Along each side of a small transport vehicle, a straight member carries the load deck on top of the welded steel frame. From its middle, posts 25 mm square support it at 142 mm each way, cross tubes of the same size meet its inner face at 212.5 mm each way, and the removable deck comes down on it with M6 screws at -195, 0 and 195 mm. The deck lies flat on it and holds 100 kg, which careless loading may put wholly on one side; 400 are needed a year, for dry indoor use.

The worst case is 1000 N at mid-span between posts 284 mm apart: 1000 x 284 / 4 = 71 N m. A 25 x 25 x 2.5 mm square tube in S235 takes that at about 65 MPa, even at the middle screw hole, where the top wall is cut. That leaves room for bumps.

The tube matches the posts and cross tubes, so the joints are plain square cuts. It is sawn to 450 mm, which lets each end run flush with the outer face of the cross tube. A 2.5 mm wall is too thin for a lasting M6 thread, so three 9 mm holes take steel rivet nuts. Each hole is countersunk for the nut's small head, and the deck still lies flat. The holes are drilled in a jig before welding, and the rail is painted with the frame.

The part in CadQuery (millimetres):

```python
"""Side rail."""

import cadquery as cq

DECK_SCREW_Y = (-195, 0, 195)
TUBE, TUBE_WALL, TUBE_R = 25, 2.5, 3
RIVET_NUT_D = 9
RIVET_NUT_HEAD = 10
RAIL_Y = 212.5


def tube(length, holes):
    """Square tube along Y. holes: the y of each rivet nut in the upper wall."""
    bore = TUBE - 2 * TUBE_WALL
    inside = cq.Workplane("XY").box(bore, length, bore).edges("|Y").fillet(TUBE_R - TUBE_WALL)
    return (
        cq.Workplane("XY")
        .box(TUBE, length, TUBE)
        .edges("|Y")
        .fillet(TUBE_R)
        .cut(inside)
        .faces(">Z")
        .workplane(origin=(0, 0, 0))
        .pushPoints([(0, y) for y in holes])
        .cskHole(RIVET_NUT_D, RIVET_NUT_HEAD, 90, depth=TUBE / 2)
    )


result = tube(2 * RAIL_Y + TUBE, DECK_SCREW_Y)
```
